A geared waist joint of a stage robot needs a body that holds its 70 x 18 mm motor stator and the rotor's front bearing in line with the gear, as stator and rotor are only 0.6 mm apart. Measured from the rear face of the gear's fixed toothed ring towards the motor: the ring, 85 mm across, stands 8 mm out of the joint housing, an 85 x 1.5 O-ring lies against that housing, and twelve M4 bolts on a 75 mm circle end at 8.3 mm; a bearing cartridge sits with its 25 mm sleeve from 0.5 to 4.1 mm and its 27 mm collar behind that to 8.1 mm, the stator starts at 10.6 mm, with 65 mm windings that stand 5 mm out at each end, a 5 mm lead leaves sideways at 31 mm, and a rear cap, 82 mm across with a 71 mm pilot and three M2.5 screws on 75.6 mm, seats at 49.6 mm. It must pass a 96 mm hole, keep grease from the motor, and carry 1.6 N m of motor torque and 450 N sideways on the cap; six are needed a year.

Everything that must run true here is round, so the can is turned from 6061 bar, then drilled, tapped and anodised.

The front pocket slips 6.8 mm over the toothed ring and so centres the motor on the gear. That leaves a gap of 1.2 mm to the housing, which squeezes the 1.5 mm O-ring. A 3.6 mm web behind it holds the cartridge in a press fit and parts grease from motor.

The front is 92 mm across, which leaves a 3.5 mm wall round the toothed ring and still passes the 96 mm hole. Behind the bolts the body drops to 82 mm, to match the cap. That leaves 6 mm round the stator, which rests on a 1.5 mm shoulder. Its bore has 0.04 mm of play, so the stator is bonded in; 1.6 N m puts only about 0.01 MPa on the bond. At this wall 450 N on the cap causes only about 1 MPa, so the threads set the thickness, not the load. The lead has a 6.5 mm hole with room for a bush.

The part in FreeCAD (millimetres):

```python
"""Motor can 25. z runs from the joint's output face toward the motor; the toothed ring's rear face lies at z = 45.8."""

import math
import FreeCAD as App
import Part
from FreeCAD import Vector

PITCH = {2.5: 0.45, 4: 0.7}
BALL_W = 4
CARTRIDGE_D = 25
SEAL_W = 3
PRESS = 0.012
PLAY = 0.02
BUSH_D = 6.5
LIP = 2
CAP_T = 5.2
CASE_GLAND = 1.2

# The joint's catalogue sizes, and the heights that follow from them; z = 0 is the output face.
od, width, pcd, n, m = 85, 10, 75, 12, 4
pitch_d, cup, ring = 63.5, 21.8, 14
case, can_d, room, stator = 92, 82, 71, 70
stack, coil, collar = 18, 5, 2.5
cap_m, cap_bolt, brake_l = 2.5, 8, 14.5

seat_z = ring + cup
top = seat_z + width
seal = top + 0.5
bearing = seal + SEAL_W + 0.6
stack_z = bearing + BALL_W + collar
brake_z = stack_z + stack + coil + 0.5
cap = brake_z + brake_l

Y = Vector(0, 1, 0)
Z = Vector(0, 0, 1)


def bolt_circle(d, n, z, start=0):
    angles = [math.radians(start + 360 * k / n) for k in range(n)]
    return [Vector(d / 2 * math.cos(a), d / 2 * math.sin(a), z) for a in angles]


def bore(shape, places, way, d, depth):
    """Holes whose mouths look that way."""
    return shape.cut([Part.makeCylinder(d / 2, depth, p, way * -1) for p in places])


def tap(shape, places, way, m, depth):
    shape = bore(shape, places, way, m, depth)
    return bore(shape, places, way, m - PITCH[m], depth + 1.6 * PITCH[m])


def turned(*corners):
    """A profile of radius and height revolved about z; a third number chamfers that corner."""
    points = []
    for before, c, after in zip(corners[-1:] + corners, corners, corners[1:] + corners[:1]):
        here = Vector(c[0], 0, c[1])
        if len(c) > 2:
            for other in (before, after):
                points.append(here + (Vector(other[0], 0, other[1]) - here).normalize() * c[2])
        else:
            points.append(here)
    profile = Part.Face(Part.makePolygon(points + points[:1]))
    return profile.revolve(Vector(0, 0, 0), Z, 360)


seat = stator / 2 + PLAY
tight = (CARTRIDGE_D - PRESS) / 2
lip = seat_z + LIP + CASE_GLAND
end = cap + 1
pilot = (od + PLAY) / 2

can = turned(
    (pilot, lip, 0.3),
    (case / 2, lip),
    (case / 2, stack_z, 0.6),
    (can_d / 2, stack_z),
    (can_d / 2, end, 0.4),
    (room / 2, end, 0.4),
    (room / 2, stack_z + stack + 2),
    (seat, stack_z + stack + 0.5),
    (seat, stack_z),
    (seat - 1.5, stack_z),
    (seat - 1.5, bearing),
    (tight, bearing, 0.4),
    (tight, seal),
    (pitch_d / 2 + 0.7, seal),
    (pitch_d / 2 + 0.7, top),
    (pilot, top),
)

spline_bolts = bolt_circle(pcd, n, top)
can = tap(can, spline_bolts, Z * -1, m, 2 * m + 0.4 + 1.5 * PITCH[m])

cap_screws = bolt_circle(room + 4.6, 3, end, start=90)
can = tap(can, cap_screws, Z, cap_m, cap_bolt - (CAP_T - 1.2 - cap_m) + 0.8)

# The lead hole starts 1 mm outside the wall
lead_hole = [Vector(0, -can_d / 2 - 1, brake_z - 3)]
can = bore(can, lead_hole, Y * -1, BUSH_D, (can_d - stator) / 2 + 2)

result = can
Part.show(result)
```
